This cap closes the top of a pipette's two-shell handle and lets the pipette hang on the index finger.

Datum: encoder axis, top of the encoder's panel; x right, y rearward, z up (mm).

- Encoder: M7 bush up to z 3.6; nut 2 thick, 10 across flats.
- Wheel: 23 diameter, underside at z 3.6, turning freely.
- Shells' top edge, arched front to back: x ±16.9 at z 4.6; y −19.7 at z −1.2; y 19.3 at z 1.8. At the rear it is 1.5 lower over a width of 15.6.
- Shell screws: 2.2, along y, at x ±9.6, z −3.7; their bosses leave y 0 to 2 free.
- Two charging contacts: 1.6 shanks along x at y 0, z 4.3, with 3.2 heads from x ±17.1 outward. The shells are notched there, 4.2 wide, down to z 2.2.
- Finger support: at least 20 behind the shell, carrying 6 N.
- 70% ethanol wipes, no autoclave.
- 5,000 a year.

One PC-ABS moulding closes the handle, holds the contacts and forms the finger hook. Nothing here meets steam.

The hook is 3.4 mm thick, about 15 mm wide and ends 42.5 mm behind the axis. With 6 N at its end, 23 mm from the shell, the root sees 6 × 23 / 29 mm³ = 5 MPa. It is open below, so the main tool halves form it; only the cross holes need side pins.

The same load tries to tip the cap about its front edge: 6 × 62 / 21 = 18 N. Two lugs, 5 mm wide and 2 mm thick, hang between the shells' bosses, where the shell screws hold them. The encoder's nut helps.

The floor under that nut is 1.4 mm, because the bush leaves only 1.6 mm beside a 2 mm nut. Above it a 23.6 mm well gives the wheel 0.3 mm all round.

The contacts' axes lie 0.3 mm below the underside of the 2 mm skin, so a 4 mm wide ear reaches down for each.

CAD program (CadQuery, mm):

```python
"""Top cap. Heights are the whole pipette's: the top of the encoder's panel, the brief's z 0, is at z = 244.7 here."""

import math
import cadquery as cq

DRAFT = 1
CLEAR = 2.4
HANDLE = [(143, 11.9, 11.9, 11.9, 2), (152, 12, 12.8, 12.5, 2.2), (160, 12.2, 14.3, 13.7, 2.5), (170, 12.8, 16.4, 15.6, 2.8), (180, 13.7, 18, 17.4, 3),
          (190, 14.6, 18.8, 18.7, 3), (200, 15.1, 19, 19.4, 3), (210, 15.2, 19, 19.6, 3), (220, 15.1, 18.8, 19.4, 3), (228, 14.8, 18.5, 18.9, 2.9),
          (235, 14.6, 18.3, 18.3, 2.7), (240, 14.7, 18.7, 18.2, 2.5), (244, 15.3, 19.8, 18.7, 2.3), (248, 16.4, 20.8, 19.7, 2.2), (253, 18.2, 21.5, 21, 2.1)]
WALL = 2
HANDLE_Z0 = 144
TOP_Z, CROWN_FRONT, CROWN_REAR, CAP_R = 251.3, 38, 70, 0.8  # the cap's top is two arcs
HOOK_W, HOOK_T, HOOK_Y0, HOOK_Y1 = 15, 3.4, 12.5, 43
CONTACT_X = 17.1
CONTACT_Z = 249
CONTACT_D = 1.6
CONTACT_HEAD_D = 3.2
EAR_X, EAR_W, EAR_Z = 14.6, 4, 247
SHELL_SCREWS = [(x, z) for x in (-9.6, 9.6) for z in (175, 241)]  # x, z; the upper pair holds the cap's lugs
LUG_T = 2
WHEEL_D = 23
WHEEL_Z0 = 248.3
ENCODER_Z = 243.3
PANEL_T = 1.4
ENCODER_BUSH = 7


def revolved(*points):
    """A body of revolution about Z from (radius, height) corners."""
    return cq.Workplane("XZ").polyline(points).close().revolve(360, (0, 0, 0), (0, 1, 0))


def peg(start, end, d):
    """A round boss or hole from start to end."""
    way = cq.Vector(*end) - cq.Vector(*start)
    return cq.Solid.makeCylinder(d / 2, way.Length, cq.Vector(*start), way)


def handle_section(row, side):
    z, a, front, rear, n = row
    b, lean = rear if side > 0 else front, math.tan(math.radians(1.5))
    turns = [k * math.pi / 12 for k in range(13)]
    reach = [(abs(math.cos(t)) ** n + abs(math.sin(t)) ** n) ** (-1 / n) for t in turns]
    points = [cq.Vector((a - lean * b * r * math.sin(t)) * r * math.cos(t), side * b * r * math.sin(t), z) for t, r in zip(turns, reach)]
    tangents = [cq.Vector(-lean, side * way, 0) * (b * math.pi / 12) for way in (1, -1)]
    skin = cq.Edge.makeSpline(points, tangents=tangents, parameters=list(range(13)), scale=False)
    return cq.Wire.assembleEdges([skin, cq.Edge.makeLine(points[-1], points[0])])


def handle_body(side):
    """The handle's front or rear half, solid."""
    return cq.Workplane(obj=cq.Solid.makeLoft([handle_section(row, side) for row in HANDLE]))


def crown(drop):
    """All that lies between the handle's foot and drop under the cap's top."""
    def top(r, angle):
        turn = math.radians(angle)
        return (r - drop) * math.sin(turn), TOP_Z - r + (r - drop) * math.cos(turn)

    front, rear = top(CROWN_FRONT, -50), top(CROWN_REAR, 50)
    foot = [(y, HANDLE_Z0 + abs(y) * math.tan(math.radians(DRAFT))) for y in (rear[0], 0, front[0])]
    return (
        cq.Workplane("YZ")
        .moveTo(*front)
        .threePointArc(top(CROWN_FRONT, -25), (0, TOP_Z - drop))
        .threePointArc(top(CROWN_REAR, 25), rear)
        .polyline(foot, includeCurrent=True)
        .close()
        .extrude(25, both=True)
    )


def wheel_well():
    floor, recess, r, bush = ENCODER_Z + 2 * PANEL_T, WHEEL_Z0 - 0.5, WHEEL_D / 2 + 0.3, ENCODER_BUSH / 2 + 0.1
    return revolved((0, floor - PANEL_T), (bush, floor - PANEL_T), (bush, floor), (8.2, floor), (9.5, recess), (r, recess), (r + 0.1, TOP_Z + 1), (0, TOP_Z + 1))


floor, recess = ENCODER_Z + PANEL_T, WHEEL_Z0 - 0.5

plan = cq.Sketch().rect(HOOK_W + 0.4, HOOK_Y1 - HOOK_Y0).vertices(">Y").fillet(7).reset()
hook = (
    cq.Workplane("XY", origin=(0, (HOOK_Y0 + HOOK_Y1) / 2, TOP_Z))
    .placeSketch(plan)
    .extrude(-22, taper=2)
    .cut(crown(HOOK_T))
    .intersect(crown(0))
)

under = crown(WALL)
for s in (-1, 1):
    under = under.cut(cq.Workplane("XY", origin=(s * (EAR_X + 3), 0, EAR_Z)).box(6, EAR_W, 6, centered=(True, True, False)))

front, rear = [
    handle_body(side).intersect(crown(0)).edges("%BSPLINE").edges(">Z").fillet(CAP_R)
    for side in (-1, 1)
]
cap = front.union(rear).cut(under).union(hook)
cap = cap.union(
    revolved((0, floor), (9, floor), (11, recess - 1.5), (13.1, recess - 1.5), (13.3, TOP_Z), (0, TOP_Z)).intersect(crown(1))
)

for x, z in SHELL_SCREWS[1::2]:  # lugs that lead the hook's load into the shells
    lug = (
        cq.Workplane("XY", origin=(x, LUG_T / 2, recess - 1))
        .rect(5, LUG_T + 0.05)
        .extrude(z - 2.3 - recess + 1, taper=0.55)
    )
    cap = cap.union(lug).cut(peg((x, -1, z), (x, LUG_T + 1, z), CLEAR))

cap = cap.cut(wheel_well())
for s in (-1, 1):
    cap = cap.cut(peg((s * (EAR_X - 0.6), 0, CONTACT_Z), (s * 20, 0, CONTACT_Z), CONTACT_D + 0.06))
    cap = cap.cut(peg((s * CONTACT_X, 0, CONTACT_Z), (s * 20, 0, CONTACT_Z), CONTACT_HEAD_D + 0.2))

result = cap
```
